- Second shaft of a wheel gearbox: it takes torque from a gear and drives the wheel's internal gear at 7:1.
- Datum: z along the shaft, from the tyre's middle plane.
- Internal gear: 77 teeth, module 2, profile shift 0.4, z = 14.5 to 28.5, centres 66 mm apart.
- Needle bearing's inner ring: 17 mm bore, z = 32 to 48. The shaft goes in from the wheel side through a 25 mm hole that starts at z = 30, and then through the 22 mm needle cup.
- Driven gear: 16 mm bore, 5 mm keyway, z = 48 to 66. It already waits in the case when the shaft goes in.
- Two support rings, 15 × 21 × 1.5 mm each: z = 66 to 69. They space the ball bearing from the gear, as the shaft has no shoulder there.
- Ball bearing: 15 mm bore, z = 69 to 80; it locates the shaft both ways.
- 32 Nm when the brake drops; 750 rpm.
- Greased. 600 a year.

A 7:1 ratio against 77 teeth leaves 11 teeth, too few for a separate pinion with a sound bore, so shaft and pinion are one piece. It is turned from 16MnCr5, hobbed and case hardened, and the seats are ground. With 11 teeth the hob would undercut below a shift of about 0.35; 0.4 avoids that and keeps the 66 mm centres.

The pinion is 27.6 mm across and stays outside the 25 mm hole. From there the shaft only steps down: 17 mm for the needle ring, 16 mm for the gear, 15 mm for the ball bearing. So it slides in from the wheel side and picks up the waiting gear on its way.

The 5 × 16 mm key starts at z = 49.5. It stands 10 mm from the axis, so it passes through the 22 mm cup. At 32 Nm its flank sees 4,000 N/(11 × 2 mm) = 182 MPa, before the press fit helps. A circlip groove behind the ball bearing completes the location.

The model, in build123d:

```python
"""Countershaft. Its key passes through the needle bearing, and is in the gear's keyway before the press fit begins."""

from math import acos, atan2, cos, degrees, hypot, pi, radians, sin, tan
from build123d import *

def polar(radius, angle, centre=(0, 0)):
    return (centre[0] + radius * cos(radians(angle)), centre[1] + radius * sin(radians(angle)))


def tip_radius(gear):
    return gear["module"] * (gear["teeth"] / 2 + 1 + gear["shift"])


KEYWAY = {4: (2.5, 1.8), 5: (3, 2.3), 6: (3.5, 2.8)}  # DIN 6885: depth in the shaft, in the hub
TIGHT = 0.005
LEAD, EDGE = 0.5, 1  # lead-in chamfers; outer edges
COUNTER_TEETH = dict(module=2, teeth=11, shift=0.4, backlash=0.1)
PRESSURE_ANGLE, HOB_NOSE = 20, 0.3
COUNTER_BEARING_Z = 31
COUNTER_RACE = (17, 22, 16)
COUNTER_RACE_Z = 32
COVER_BEARING, COVER_BEARING_Z = (15, 35, 11), 69  # 6202; it locates the countershaft both ways
COVER_BEARING_END = COVER_BEARING_Z + COVER_BEARING[2]
COUNTER_KEY = (5, 16, 49.5)
COUNTER_PINION_Z, COUNTER_SHOULDER_R, COUNTER_END = (15, 29), 10.4, 82.7
FIRST_HUB_Z = (COUNTER_RACE_Z + COUNTER_RACE[2], 66)
FIRST_BORE = 16
FIRST_SEAT_END = 60
COUNTER_GROOVE = (14.3, COVER_BEARING_END, 1.1)  # DIN 471
COUNTER_SEAT_R, FIRST_SEAT_R, COUNTER_END_R = (diameter / 2 + TIGHT for diameter in (COUNTER_RACE[0], FIRST_BORE, COVER_BEARING[0]))
COUNTER_PROFILE = [(0, COUNTER_PINION_Z[0]), (tip_radius(COUNTER_TEETH), COUNTER_PINION_Z[0], LEAD), (tip_radius(COUNTER_TEETH), COUNTER_PINION_Z[1]),
                   (COUNTER_SHOULDER_R, COUNTER_BEARING_Z), (COUNTER_SHOULDER_R, COUNTER_RACE_Z), (COUNTER_SEAT_R, COUNTER_RACE_Z), (COUNTER_SEAT_R, FIRST_HUB_Z[0] - EDGE),
                   (FIRST_SEAT_R, FIRST_HUB_Z[0]), (FIRST_SEAT_R, FIRST_SEAT_END), (COUNTER_END_R, FIRST_SEAT_END + EDGE), (COUNTER_END_R, COUNTER_END, LEAD), (0, COUNTER_END)]


def corners(profile):
    """A profile with its chamfers cut."""
    points = []
    for before, (r, z, *size), after in zip(profile[-1:] + profile, profile, profile[1:] + profile[:1]):
        if not size:
            points.append((r, z))
            continue
        for other in (before, after):
            share = size[0] / hypot(other[0] - r, other[1] - z)
            points.append((r + (other[0] - r) * share, z + (other[1] - z) * share))
    return points


def section(profile):
    with BuildSketch(Plane.XZ) as half:
        with BuildLine():
            Polyline(corners(profile), close=True)
        make_face()
    return half.sketch


def band(inside, outside, start, width):
    return section([(inside / 2, start), (outside / 2, start), (outside / 2, start + width), (inside / 2, start + width)])


def groove(size, mouth):
    """A ring groove, open toward the diameter of its mouth."""
    diameter, start, width = size
    revolve(band(diameter, mouth, start, width), Axis.Z, mode=Mode.SUBTRACT)


def keyseat(diameter, key):
    """The seat of a DIN 6885 A key, on the shaft's +x side."""
    width, length, start = key
    floor = Plane((diameter / 2 - KEYWAY[width][0], 0, start + length / 2), x_dir=(0, 0, 1), z_dir=(1, 0, 0))
    with BuildSketch(floor) as seat:
        SlotOverall(length, width)
    extrude(seat.sketch, width, mode=Mode.SUBTRACT)


def flank(gear, tip, nose):
    """(radius, angle from the tooth's middle) up one flank: the root that a rack with that nose radius generates, then the involute."""
    module, pressure = gear["module"], radians(PRESSURE_ANGLE)
    pitch_r, half = module * gear["teeth"] / 2, (module * (pi / 2 + 2 * gear["shift"] * tan(pressure)) - gear["backlash"]) / 2
    base, depth = pitch_r * cos(pressure), module * (1.25 - gear["shift"]) - nose
    points = []
    for normal in (pi / 2, pi / 4, pressure):
        x, y = depth / tan(normal) + nose * cos(normal), pitch_r - depth - nose * sin(normal)
        points.append((hypot(x, y), degrees((depth / tan(normal) + half + depth * tan(pressure) + nose / cos(pressure)) / pitch_r - atan2(x, y))))
    for r in [points[-1][0] + (tip - points[-1][0]) * share for share in (0.12, 0.33, 0.65, 1)]:
        points.append((r, degrees(half / pitch_r + tan(pressure) - pressure - tan(acos(base / r)) + acos(base / r))))
    return points


def gear_outline(gear, tip, rounding=0):
    """Involute teeth out to that radius, the first on +x, with the corners of their tips rounded so much."""
    side, step = flank(gear, tip, HOB_NOSE * gear["module"]), 360 / gear["teeth"]
    (root, foot), (_, top) = side[0], side[-1]
    with BuildLine() as tooth:
        for way in (-1, 1):
            for k in range(0, len(side) - 1, 2):
                ThreePointArc([polar(r, way * angle) for r, angle in side[k:k + 3]])
        land = Line(polar(tip, -top), polar(tip, top))
        Line(polar(root, foot), polar(root, step - foot))
        if rounding:
            fillet(land.vertices(), rounding)
    return Face(Wire([edge.rotate(Axis.Z, k * step) for k in range(gear["teeth"]) for edge in tooth.edges()]))


def teeth(gear, profile):
    """Cuts the teeth in a blank of that profile."""
    ends = [corner[1] for corner in profile]
    outline = Pos(Z=min(ends) - EDGE) * gear_outline(gear, tip_radius(gear) + 0.2)
    extrude(outline, max(ends) - min(ends) + 2 * EDGE, dir=(0, 0, 1), mode=Mode.INTERSECT)


with BuildPart() as shaft:
    revolve(section(COUNTER_PROFILE), Axis.Z)
    groove(COUNTER_GROOVE, COVER_BEARING[1])
    keyseat(FIRST_BORE, COUNTER_KEY)
    teeth(COUNTER_TEETH, COUNTER_PROFILE)

result = shaft.part
```
